- Job: the hard front of a robot tool changer. Each tool is pulled flat against it, often with chips and coolant about.
- Datum: centre of the front face; y sideways, z up, depth to the rear.
- Housing behind, 120 x 85 with corners cut 14: M6 cap screws at (±32.5, ±33.5), M5 at (±52.5, ±20), 6 mm dowels at (-46.5, 30) and (46.5, -30).
- Ball cage in the middle: flange 74.8 across, from 0.5 to 13 deep, its back resting on the housing.
- Two drill bushes, 15 outside and 12 long, at (±50.5, 0). They locate the tool.
- Four 3 mm air lines at (±43, ±11), sealed by O-rings in both neighbours.
- At the lower edge a 5 mm high sensor bar (y -24 to -15) and a 3 mm lead beside it (y = -26) pass through.
- Bending across the face: 60 N m. Quantity: 200 a year.

Every tool takes its angle from this face, so it has to be flat, parallel to its back and hard to dent. I use 420 stainless, milled on a carrier, hardened and tempered to about 50 HRC and then ground parallel. Left soft, as it is bought, it would dent about as easily as plain steel. Hardening moves the holes a little, so the dowel hole, the slot and the bush holes are brought to size after it. The plate is 13 mm thick, level with the back of the cage flange, so both rest on the housing. Its front stands 0.5 mm ahead of the cage, and the tool seats on the plate alone.

All screw heads sink into counterbores. The bush holes are 0.02 mm under size for a press fit. One dowel has a round hole and centres the plate. The other has a slot with 0.5 mm of play toward the first, so small errors in their distance do no harm.

The air lines are plain drillings, because the O-ring seats are in the neighbours. A notch 17.5 mm wide and 5.3 mm high in the lower edge is there for the sensor bar and the lead. The bar is 5 mm high, so a notch of 5 mm would leave no gap above it and the bar could bind there. The extra 0.3 mm keeps it free. The front edge has a 1.5 mm chamfer.

The part in FreeCAD (millimetres):

```python
"""Face plate."""

import FreeCAD as App
import Part
from FreeCAD import Vector

PX = Vector(1, 0, 0)
SIDES = (1, -1)  # far, near
PRESS = 0.02  # undersize of the holes for the pressed bushes
SLOT_PLAY, SLOT_FIT = 0.5, 0.02  # a second dowel only keeps a piece from turning, and slides in an oblong hole: play along and across
BREAK = 0.3  # cut edges that a hand or a lead meets are broken by so much; drawn at the holes only
EPS = 1e-4


def four(y, z):
    return [(a * y, b * z) for a in SIDES for b in SIDES]


def at_x(x, points):
    return [Vector(x, y, z) for y, z in points]


BODY_W, BODY_H, CORNER = 120, 85, 14
PLATE_T, PLATE_CHAMFER = 13, 1.5
PLATE_M6, PLATE_M5 = four(32.5, 33.5), four(52.5, 20)
PLATE_DOWELS = [(-46.5, 30), (46.5, -30)]
DOWEL_D = 6
M6_SEAT, M5_SEAT = (11, 6.5), (10, 5.5)
GUIDE_Y = 50.5
BUSH_D = 15
GUIDES = [(s * GUIDE_Y, 0) for s in SIDES]
LINE_Y, LINE_Z, LINE_D = 43, 11, 3  # four air lines cross the coupling face
LINES = four(LINE_Y, LINE_Z)
CAGE_D = 75
BED_Y = (-29, -14.5)
BED_H = 5
NOTCH_Y, NOTCH_CORNER = (BED_Y[0], -11.5), 3.5
NOTCH_H = BED_H + 0.3  # the sensor bar is as high as its bed, and passes the plate with play
HW = BODY_W / 2
HH = BODY_H / 2


def section(half_width, top, bottom):
    """The body's outline in y and z, with its corners cut."""
    half = [(half_width - bottom, -HH), (half_width, bottom - HH), (half_width, HH - top), (half_width - top, HH)]
    return half + [(-y, z) for y, z in reversed(half)]


FRONT_SECTION = section(HW, CORNER, CORNER)


def cut_holes(part, spots, d, depth, seat=None, lead=0, end_d=None):
    """Takes like holes, drilled along x from their spots, out of the part.

    seat is the counterbore's diameter and depth, lead the chamfer at the mouth,
    and end_d the diameter at the far end of a hole that widens.
    """
    for spot in spots:
        if end_d:
            part = part.cut(Part.makeCone(d / 2, end_d / 2, depth - lead, spot + PX * lead, PX))
        else:
            part = part.cut(Part.makeCylinder(d / 2, depth, spot, PX))
        if seat:
            part = part.cut(Part.makeCylinder(seat[0] / 2, seat[1], spot, PX))
        if lead:
            part = part.cut(Part.makeCone(d / 2 + lead, d / 2, lead, spot, PX))
    return part


def cut_slot(part, spot, toward, d, depth):
    """Takes a dowel's slot, milled oblong toward the other dowel, with the chamfer at its mouth, out of the part."""
    along = (toward - spot).normalize()
    across = PX.cross(along)
    r = (d + SLOT_FIT) / 2
    a, b = spot + along * (SLOT_PLAY / 2), spot - along * (SLOT_PLAY / 2)
    plan = Part.Wire([
        Part.LineSegment(b + across * r, a + across * r).toShape(),
        Part.Arc(a + across * r, a + along * r, a - across * r).toShape(),
        Part.LineSegment(a - across * r, b - across * r).toShape(),
        Part.Arc(b - across * r, b - along * r, b + across * r).toShape()])
    part = part.cut(Part.Face(plan).extrude(PX * depth))
    mouth = [e for e in part.Edges
             if abs(e.CenterOfMass.x - spot.x) < EPS and (e.CenterOfMass - spot).Length < d]
    return part.makeChamfer(BREAK, mouth)


outline = at_x(0, FRONT_SECTION)
plate = Part.Face(Part.makePolygon(outline + outline[:1])).extrude(PX * PLATE_T)
plate = plate.makeChamfer(PLATE_CHAMFER, [e for e in plate.Edges if abs(e.CenterOfMass.x) < EPS])
plate = plate.cut(Part.makeCylinder(CAGE_D / 2, PLATE_T, Vector(0, 0, 0), PX))
plate = plate.makeChamfer(0.5, [e for e in plate.Edges
                                if isinstance(e.Curve, Part.Circle) and abs(e.CenterOfMass.x) < EPS])

# Notch for the sensor holder and a lead
notch = Part.makeBox(PLATE_T, NOTCH_Y[1] - NOTCH_Y[0], 2 * NOTCH_H, Vector(0, NOTCH_Y[0], -HH - NOTCH_H))
notch = notch.makeFillet(NOTCH_CORNER, [e for e in notch.Edges if abs(e.CenterOfMass.x - PLATE_T / 2) < EPS])
plate = plate.cut(notch)

# Screws, dowel, guide bushes and air lines
plate = cut_holes(plate, at_x(0, PLATE_M6), 6.6, PLATE_T + 0.5, seat=M6_SEAT)
plate = cut_holes(plate, at_x(0, PLATE_M5), 5.5, PLATE_T + 0.5, seat=M5_SEAT)
plate = cut_holes(plate, at_x(0, PLATE_DOWELS[:1]), DOWEL_D, PLATE_T + 1, lead=0.3)
plate = cut_holes(plate, at_x(0, GUIDES), BUSH_D - PRESS, PLATE_T + 0.5, lead=0.3, end_d=BUSH_D)
plate = cut_holes(plate, at_x(0, LINES), LINE_D, PLATE_T + 0.5)
plate = cut_slot(plate, *at_x(0, PLATE_DOWELS[::-1]), DOWEL_D, PLATE_T + 0.5)

result = plate
Part.show(result)
```
